Please design the rear cross member of a small machine's base. It ties the two side walls together and carries the rear end of the deck.

Take x from the machine's middle, positive to the right as seen from the front, y forward from the rear panel's inner face, z up from the side walls' ledges.

- The walls' inner faces stand at x = ±290. M6 bolts come up through the ledges at x = ±281, y = 10.
- The deck's underside lies at z = 20. Two M5 screws come down through it at x = -142.5 and 106.5, y = 16, each bringing up to 65 N.
- The rear panel is held by M4 screws at x = -210, 25 and 210, z = 10.
- Two motors hang from the deck; their bodies begin at y = 20.8.

The machine stands in a dry shop. Quantity: 400 a year.

Between panel and motors there are 20.8 mm, and between ledge and deck 20 mm. A solid 20 mm square bar fills that room and gives thread depth on three faces, which a thin tube would not. It is 6061, sawn to 579 mm, leaving 0.5 mm at each wall, then drilled and tapped.

Bending is mild. The right end carries 61 N, and 61 N x 174.5 mm is 10.6 N m at the right M5 hole. The section modulus there is about 1000 mm³, so the stress is 11 MPa. The bar alone would sag about 0.4 mm; the deck and panel screwed to it reduce that.

All threads are blind. The M6 threads are 13 mm deep, the M5 12 mm and the M4 10 mm, and no two holes meet. The M5 holes sit 6 mm ahead of the bar's middle, where the deck's screws come down, which leaves 1.5 mm outside the thread.

CAD program (build123d, mm):

```python
"""Rear member. The origin lies in the middle of its underside, 10 mm ahead of the rear panel; here y points to the rear, against the brief's."""

import math
from functools import cache
from typing import NamedTuple
from build123d import *

BASE_W = 640
SIDE_W = 30
LEDGE_W = 18
CROSS = 20  # square cross members
CROSS_Y = (10, 260, 510)
CROSS_BOLT_X = BASE_W / 2 - SIDE_W - LEDGE_W / 2
DECK_SCREW_Y, DECK_DOWEL_X = (10, 260, 504), 170  # the deck's screws, one y for each member, and the front member's dowels
TIE_X = (-210, 25, 210)  # screws of console and rear panel along the cross members
TRACK_X = 124.5
Y_RAIL_X = -18
Y_BELT_X = 18
MEMBER_EARTH_X = 230
PITCH = {3: 0.5, 4: 0.7, 5: 0.8, 6: 1, 8: 1.25}
TAP_DRILL = {3: 2.5, 4: 3.3, 5: 4.2, 6: 5, 8: 6.8}
CLEARANCE = {3: 3.4, 4: 4.5, 5: 5.5, 6: 6.6, 8: 9}
DRILL_POINT = 118
LEAD_IN = 0.5
DOWEL_GRIP = 0.02
SMALL_DOWEL = 4
DOWEL_IN = 6
DOWEL_SPARE = 1
DOWEL_DRIFT = 0.5  # the second dowel of a long pair stands in a slot, which leaves it this much each way
FRONT = (0, -1, 0)
UP = (0, 0, 1)
DOWN = (0, 0, -1)
SIDES = (-1, 1)
LOW = (Align.CENTER, Align.CENTER, Align.MIN)


class Bore(NamedTuple):
    """A hole that enters at a point. A blind one ends in the drill's point, beyond depth. slot: the way in which it is drawn out."""
    at: tuple
    along: tuple
    d: float
    depth: float
    blind: bool = False
    thread: int = 0
    thread_depth: float = 0
    sink: float = 0
    seat_d: float = 0
    seat_depth: float = 0
    reamed: bool = False
    slot: tuple = None

    def place(self, down=0):
        return Location(Plane(origin=Vector(self.at) + Vector(self.along) * down, x_dir=self.slot, z_dir=-Vector(self.along)))


def plain(d, depth, along, points, **more):
    return [Bore(tuple(p), tuple(along), d, depth, **more) for p in points]


def clear(m, depth, along, points):
    return plain(CLEARANCE[m], depth, along, points)


def tapped_blind(m, depth, along, points):
    return plain(TAP_DRILL[m], depth + 2.5 * PITCH[m], along, points, blind=True, thread=m, thread_depth=depth)


def dowel_seats(along, points, d=SMALL_DOWEL, through=0):
    """Reamed holes that grip a dowel: blind, or through a wall of this thickness."""
    return plain(d - DOWEL_GRIP, through or DOWEL_IN + DOWEL_SPARE, along, points, blind=not through, sink=d + 2 * LEAD_IN, reamed=True)


@cache
def cutter(d, depth, blind, thread, thread_depth, sink, seat_d, seat_depth, reamed, slot):
    """The room that one hole takes, below z = 0."""
    r = d / 2
    wall = [(r, 0)]
    if thread:
        wall = [(thread / 2, 0), (thread / 2, -thread_depth), (r, -thread_depth)][:3 if blind else 2]
    elif sink:
        wall = [(sink / 2, 0), (r, r - sink / 2)]
    elif seat_d:
        wall = [(seat_d / 2, 0), (seat_d / 2, -seat_depth), (r, -seat_depth)]
    if blind or not thread:
        wall.append((r, -depth))
    with BuildPart() as room:
        with BuildSketch(Plane.XZ):
            Polygon((0, 0), *wall, (0, -depth - blind * r / math.tan(math.radians(DRILL_POINT / 2))), align=None)
        revolve(axis=Axis.Z)
        if slot:
            with BuildSketch():
                SlotCenterToCenter(2 * DOWEL_DRIFT, sink)
            extrude(amount=-LEAD_IN, taper=45)
            with BuildSketch():
                SlotCenterToCenter(2 * DOWEL_DRIFT, d)
            extrude(amount=-depth)
    return room.part


def drill(bores):
    """Cuts the holes into the piece that is being built."""
    for kind in dict.fromkeys(bore[2:] for bore in bores):
        room = cutter(*kind)
        with Locations(*[bore.place() for bore in bores if bore[2:] == kind]):
            add(room, mode=Mode.SUBTRACT)


CROSS_L = BASE_W - 2 * SIDE_W - 1
CONSOLE_TIES = clear(5, CROSS, FRONT, [(x, CROSS / 2, CROSS / 2) for x in TIE_X])
PANEL_TIES = tapped_blind(4, 10, FRONT, [(x, CROSS / 2, CROSS / 2) for x in TIE_X])
MEMBER_EARTH = tapped_blind(4, 8, UP, [(MEMBER_EARTH_X, 0, 0)])
MEMBER_DOWELS = dowel_seats(DOWN, [(side * DECK_DOWEL_X, 0, CROSS) for side in SIDES])
TRACKS_X = (-TRACK_X, TRACK_X)
DECK_SCREWS_AT = list(zip((Y_RAIL_X, Y_BELT_X, Y_RAIL_X), DECK_SCREW_Y))  # for each member: x from either of TRACKS_X, and y


def cross_bores(k):
    return [*tapped_blind(6, 13, UP, [(side * CROSS_BOLT_X, 0, 0) for side in SIDES]),
            *tapped_blind(5, 12, DOWN, [(x + DECK_SCREWS_AT[k][0], DECK_SCREW_Y[k] - CROSS_Y[k], CROSS) for x in TRACKS_X]),
            *(CONSOLE_TIES + MEMBER_DOWELS, MEMBER_EARTH, PANEL_TIES)[k]]


k = 2

with BuildPart() as bar:
    Box(CROSS_L, CROSS, CROSS, align=LOW)
    drill(cross_bores(k))

result = bar.part
```
